This is the stationary half of a hand cable cutter, and also the back wall of its head. Positions are in mm from the blades' pivot, x toward the handles, y toward the upper handle, on the face where the blades slide.

- Holds a 32 mm copper cable centred near (21, 10) while a 7 mm thick blade shears it with up to 12 kN.
- Pivot screw: 7.96 mm, with two flats 6.95 mm apart facing along x. It must not turn. A 12 mm washer sits behind.
- M4 screws pass through at (58, 31) and (78, 29.5). A post with a 6.53 mm foot is pressed in at (61.5, -11.5).
- Pin ends stand 3 mm below the face: 6.94 mm at (58, 31) and (76, 7), 5 mm at (69.5, 31) and (81.5, 22.5). The worst carries 2.4 kN.
- The moving blade's tip swings onto this face across an edge at x = 49.5, above y = 22, and must not catch.
- Used in rain; 20,000 a year.

The piece is flat apart from its edge, so it is blanked from 42CrMo4 plate, drilled, broached and milled, then hardened and ground to 5.8 mm. Blackening gives some protection from rain.

The hook has a 16.2 mm radius, which takes the 32 mm cable and wraps it. About 20 mm of steel lies below the cable to carry the cut. The edge is a 40° wedge ground from the back, so the sliding face stays flat. It starts clear of the pivot's washer and runs out in a 2 mm radius there, not in a sharp notch.

A broached hole, 8.05 mm with flats 7.05 mm apart, keys the screw. The pin seats are blind, 3 mm deep, and leave a 2.8 mm floor that shuts the pins in. Allowing for end play and chamfer, the worst one bears on 2.6 mm: 2,400 / (2.6 × 6.94) = 133 MPa.

Where the other blade's tip arrives, a 20° ramp starts 0.6 mm below the face and leads it up.

The model, in CadQuery:

```python
"""Fixed blade."""

from math import radians, sin, tan
import cadquery as cq

WALL_T = 5.8
PAWL_AT, TOP_AT, ANCHOR_AT = (58, 31), (78, 29.5), (61.5, -11.5)  # the two M4 screws and the post
HANDLE_AT = (76, 7)  # the lower of the two 6.94 mm pins
SCREWS = [PAWL_AT, TOP_AT]
SCREW_HOLE = 4.5
PIN_HOLE = 7
PIN_CHAMFER = 0.2
DOWELS = [(69.5, 31), (81.5, 22.5)]
DOWEL_HOLE = 5.05
SEATS = [(PIN_HOLE, [PAWL_AT, HANDLE_AT]), (DOWEL_HOLE, DOWELS)]
WALL_SEAT = 3
HOOK = (12.4, -18.5, 16.2)  # takes a cable of 32 mm
FIXED_BLADE = [(4.2, 10.7, 4), (-11.5, 10.7, 11), (-12.5, -11.3, 20), (10.5, -30.2, 34), (74, -15.5, 5), (86.5, 1, 5), (86.5, 36.3, 5),
               (49.5, 36.3, 4), (49.5, 11.9, 20), HOOK]  # the outline: x, y and radius of each corner
HOOK_EDGE = ([FIXED_BLADE[0], HOOK, (42.8, 6.3, 12), (41, 24, 0)], 0.2)  # the line of the ground bevel, and how far along it starts, clear of the pivot's washer
EDGE_ANGLE, EDGE_DROP, EDGE_REACH = 40, 0.2, 9
RUN_OUT_R = 2  # where each blade's bevel ends by the pivot
LEAD_X, LEAD_Y, LEAD_DROP, LEAD_ANGLE = FIXED_BLADE[-2][0], (22, 38), 0.6, 20  # the ramp that leads the moving blade's tip onto the sliding face
KEYED_D = 8.05
KEYED_W = 7.05
ANCHOR_HOLE = 6.5


def corner_arc(before, corner, after):
    """Start, middle and end of the arc that rounds a corner (x, y, radius)."""
    p, r = cq.Vector(*corner[:2]), corner[2]
    u = (cq.Vector(*before[:2]) - p).normalized()
    v = (cq.Vector(*after[:2]) - p).normalized()
    half = u.getAngle(v) / 2
    points = (
        p + u * (r / tan(half)),
        p + (u + v).normalized() * (r / sin(half) - r),
        p + v * (r / tan(half)),
    )
    return [(q.x, q.y) for q in points]


def outline(corners):
    arcs = [corner_arc(corners[i - 1], c, corners[(i + 1) % len(corners)]) for i, c in enumerate(corners)]
    sketch = cq.Workplane("XY").moveTo(*arcs[-1][2])
    for start, middle, end in arcs:
        sketch = sketch.lineTo(*start).threePointArc(middle, end)
    return sketch.close()


def bevel(corners, start):
    """What the wheel takes off along the hook's edge: the metal lies to its right and below."""
    first, hook, bend, last = corners
    hook_arc = corner_arc(first, hook, bend)
    bend_arc = corner_arc(hook, bend, last)
    line = (
        cq.Workplane("XY")
        .moveTo(*first[:2])
        .lineTo(*hook_arc[0])
        .threePointArc(hook_arc[1], hook_arc[2])
        .lineTo(*bend_arc[0])
        .threePointArc(bend_arc[1], bend_arc[2])
        .lineTo(*last[:2])
        .wire()
        .val()
    )
    origin, along = line.positionAt(start), line.tangentAt(start)

    # the bevel starts part of the way round the hook
    path = (
        cq.Workplane("XY")
        .moveTo(origin.x, origin.y)
        .radiusArc(hook_arc[2], -hook[2])
        .lineTo(*bend_arc[0])
        .threePointArc(bend_arc[1], bend_arc[2])
        .lineTo(*last[:2])
        .wire()
    )
    rise = tan(radians(EDGE_ANGLE))
    ground = (
        cq.Workplane(cq.Plane(origin=origin, xDir=along.cross(cq.Vector(0, 0, 1)), normal=along))
        .polyline([
            (-0.6, -0.6 * rise - EDGE_DROP),
            (EDGE_REACH, EDGE_REACH * rise - EDGE_DROP),
            (-0.6, EDGE_REACH * rise),
        ])
        .close()
        .sweep(path)
    )
    corner = cq.Vertex.makeVertex(origin.x, origin.y, origin.z)
    return ground.edges("%LINE").sort(lambda e: e.distance(corner))[0].fillet(RUN_OUT_R)


def seats(depth):
    """The blind seats of the pins, from z = 0 down to depth."""
    holes = cq.Workplane("XY")
    for d, places in SEATS:
        holes = holes.pushPoints(places).circle(d / 2)
    return holes.extrude(-depth).faces("<Z").edges().fillet(PIN_CHAMFER)


keyed_hole = (
    cq.Workplane("XY")
    .circle(KEYED_D / 2)
    .extrude(-WALL_T)
    .intersect(cq.Workplane("XY").rect(KEYED_W, 2 * KEYED_D).extrude(-WALL_T))
)

lead = (
    cq.Workplane("XY")
    .box(6, LEAD_Y[1] - LEAD_Y[0], 2, centered=(True, False, False))
    .rotate((0, 0, 0), (0, 1, 0), -LEAD_ANGLE)
    .translate((LEAD_X, LEAD_Y[0], -LEAD_DROP))
)

blade = (
    outline(FIXED_BLADE)
    .pushPoints(SCREWS)
    .circle(SCREW_HOLE / 2)
    .pushPoints([ANCHOR_AT])
    .circle(ANCHOR_HOLE / 2)
    .extrude(-WALL_T)
    .cut(keyed_hole)
    .cut(seats(WALL_SEAT))
    .cut(bevel(*HOOK_EDGE))
    .cut(lead)
)

result = blade
```
